The stator core of a small hollow motor is a stack 24 mm high, made of 48 equal sheets. That is 48,000 sheets a year.

All sizes are from the motor's axis, with one tooth's middle at 0°. The stack is bonded into a housing bore of 90. The rotor inside is 59 across, has 20 poles and reaches 2,020 rpm, so the field alternates at up to 337 Hz. The air gap is 0.5. There are 18 coils, one round each tooth, each of 26 turns of 0.8 wire over a 0.2 liner. They are wound in place by a needle 1.6 wide that enters from the bore. An insulator at each end locates by three 1.5 pegs at radius 42.7, at 0, 120 and 240°. Peak torque is 3.3 N m.

At 337 Hz a solid core would heat through eddy currents, so it is built from 0.5 mm M400-50A sheet. With 48,000 a year of one outline, a progressive die pays. The strip carries a bonding varnish, so the stack needs no welds or rivets.

The bore is 60 mm for the air gap. The outside is 89.9 mm, which leaves 0.05 mm all round for adhesive.

Each tooth is 5 mm wide with parallel sides, so the coil lies evenly along it. The slot's mouth is 2.4 mm, wide enough for the 1.6 mm needle, and the tips beside it spread the tooth's face toward the rotor.

Behind the slots at least 3.3 mm of ring remains, more than half a tooth's width, as the flux divides there. The three 1.8 mm peg holes stand behind teeth, where the ring is not narrowed by a slot. Slot corners have 0.4 mm radii.

CAD program (build123d, mm):

```python
"""Lamination."""

from math import cos, radians, sin
from build123d import *

STATOR_BOND = 0.1
STATOR_D, STATOR_BORE, SLOTS = 90, 60, 18
SHEET_T = 0.5
HALF_SLOT = 180 / SLOTS
TOOTH_W, TOOTH_FROM, TOOTH_TO, SLOT_MOUTH, TIP_R, SLOT_FILLET = 5, 31.8, 41, 2.4, 31.2, 0.4
PEG_R = 42.7
PEG_HOLE = 1.8
PEGS = 3


def polar(r, angle):
    return r * cos(radians(angle)), r * sin(radians(angle))


def circle_of(pcd, angles, turn=0):
    return [polar(pcd / 2, a + turn) for a in angles]


def evenly(count):
    return [k * 360 / count for k in range(count)]


def beside_tooth(x, y):
    """A point of the tooth under a slot that lies about +x."""
    return tuple(Vector(x, y).rotate(Axis.Z, -HALF_SLOT))[:2]


def slot_corners(inset=0.0):
    side = [beside_tooth(TOOTH_FROM, TOOTH_W / 2 + inset), beside_tooth(TOOTH_TO - inset, TOOTH_W / 2 + inset)]
    return [*side, ((TOOTH_TO - inset) / cos(radians(HALF_SLOT)), 0), *[(x, -y) for x, y in side[::-1]]]


SLOT_FROM = STATOR_BORE / 2 - 1
SLOT = [(SLOT_FROM, -SLOT_MOUTH / 2), (TIP_R, -SLOT_MOUTH / 2), *slot_corners(), (TIP_R, SLOT_MOUTH / 2), (SLOT_FROM, SLOT_MOUTH / 2)]
PEG_HOLES = circle_of(2 * PEG_R, evenly(PEGS))

with BuildSketch() as slot:
    Polygon(*SLOT, align=None)
    fillet(slot.vertices().filter_by(lambda v: abs(v.Y) > SLOT_MOUTH), SLOT_FILLET)
with BuildPart() as lamination:
    with BuildSketch():
        Circle((STATOR_D - STATOR_BOND) / 2)
        Circle(STATOR_BORE / 2, mode=Mode.SUBTRACT)
        with PolarLocations(0, SLOTS, HALF_SLOT):
            add(slot.sketch, mode=Mode.SUBTRACT)
        with Locations(PEG_HOLES):
            Circle(PEG_HOLE / 2, mode=Mode.SUBTRACT)
    extrude(amount=SHEET_T)

result = lamination.part
```
